After winding, each of a stator's twelve slots must be shut toward the rotor, and the coils of two phases in it kept apart. Sizes are from the motor's axis. The slot's middle plane lies 15° from the tooth axes on either side.

- The piece slides in lengthwise once the coils are there.
- Insulating paper lies on the tooth shoes. Its face is 20.68 out, measured along the tooth axis, and its lips reach from 2.78 to 4.3 beside that axis.
- Coils start 22 out along the tooth axis and leave a lane 1.9 wide between them. In the middle plane the lane ends at paper, 35.2 out.
- Stack 50.75 long; coil heads stand 8.7 beyond each end.
- 230 V between phases, about 3 mm of creepage from coil to iron, 135 °C.
- Resin fixes it later.
- 96,000 a year.

One section has to do two jobs, so it is a T: a head that closes the slot and a blade that parts the coils. Moulded PPS-GF40 insulates and holds its shape at 135 °C. Gated at one end, its glass fibres lie lengthwise, which keeps the long part stiff while it is pushed in.

The head is 5.8 wide and 1.1 thick, with 0.1 of play to paper and coils. It laps each paper lip by 1.4. With the way up its side, that gives nearly the whole creepage, and the paper's thickness adds the rest.

The blade tapers from 1.7 to 1.3. That is the draft the mould needs, and it keeps about 0.1 free on each side at the root. It reaches 34.9 out, 0.3 short of the paper, so the phases are parted over practically the full depth of the coils.

At 68.15 long it ends level with the coil heads, where the two phases still lie side by side. The mould parts at the head's widest line.

CAD program (build123d, mm):

```python
"""Slot wedge."""

import math
from functools import cache
from build123d import *

LEAD_IN = 0.5
SLOTS = 12
SHEETS = 145
SHEET_T = 0.35
STACK_L = SHEETS * SHEET_T
TOOTH_W = 5
SHOE_BACK = 20.4
LINER_T = 0.25
LINER_PLAY = 0.03
LINER_OUT = 3
CROWN_T = 1.2
CAP_T = LINER_OUT + CROWN_T
COIL_FROM = 22
COIL_HEAD = 4.5
COIL_W, HEAD_TOP = TOOTH_W + 2 * (LINER_PLAY + LINER_T), CAP_T + COIL_HEAD  # inside a coil; its height over the stack
WEDGE_PLAY, BLADE_ROOT, BLADE_TIP, BLADE_REACH = 0.1, 1.7, 1.3, 34.9


def lean(height, angle):
    """How far a face with that draft moves over the height."""
    return height * math.tan(math.radians(angle))


SLOT_ANGLE = 360 / SLOTS


def turned(point, angle):
    return tuple(Vector(*point).rotate(Axis.Z, angle))[:2]


def section(*points):
    """A closed outline in the XZ plane; points are (x, z), or (x, z, corner radius)."""
    return outline(points, Plane.XZ)


def outline(points, plane=Plane.XY):
    """A closed outline; points are (x, y), or (x, y, corner radius)."""
    with BuildSketch(plane) as sketch:
        with BuildLine():
            Polyline(*[p[:2] for p in points], close=True)
        make_face()
        for p in points:
            if len(p) > 2:
                fillet(sketch.vertices().sort_by_distance((p[0], p[1], 0))[0], p[2])
    return sketch.sketch


def both_sides(half):
    """The points of a right half, followed by their mirror images."""
    return [*half, *[(-p[0], *p[1:]) for p in reversed(half) if p[0]]]


def in_slot(x, y):
    """A point beside the tooth on the x axis, as its distance from the slot's middle plane and from the motor's axis."""
    along, across = turned((x, y), -SLOT_ANGLE / 2)
    return -across, along


WEDGE_AT = in_slot(COIL_FROM - WEDGE_PLAY, COIL_W / 2 + WEDGE_PLAY)[1]


@cache
def make_slot_wedge():
    """Pushed into the needle's lane after winding. Its head shuts the slot and lies along the liner's lips for 3 mm of creepage;
    its blade parts the two phases, as far as the tops of their heads. y runs along the slot, and z outward from the head's widest line."""
    under, over, flank = SHOE_BACK + LINER_PLAY + LINER_T + WEDGE_PLAY, COIL_FROM - WEDGE_PLAY, COIL_W / 2 + WEDGE_PLAY
    root = lean(over, SLOT_ANGLE / 2) - BLADE_ROOT / 2 / math.cos(math.radians(SLOT_ANGLE / 2))
    half = [(0, in_slot(under, lean(under, SLOT_ANGLE / 2))[1]), (*in_slot(under, flank), 0.3), in_slot(over, flank), (*in_slot(over, root), 0.3), (BLADE_TIP / 2, BLADE_REACH, 0.5)]
    end, high = STACK_L / 2 + HEAD_TOP, BLADE_REACH - WEDGE_AT
    with BuildPart() as wedge:
        extrude(section(*both_sides([(x, z - WEDGE_AT, *r) for x, z, *r in half])), amount=end, both=True)
        extrude(outline(both_sides([(end - LEAD_IN, -2), (end, 0), (end - LEAD_IN, high + 1)]), Plane.YZ), amount=COIL_W, both=True, mode=Mode.INTERSECT)
    return wedge.part


result = make_slot_wedge()
```
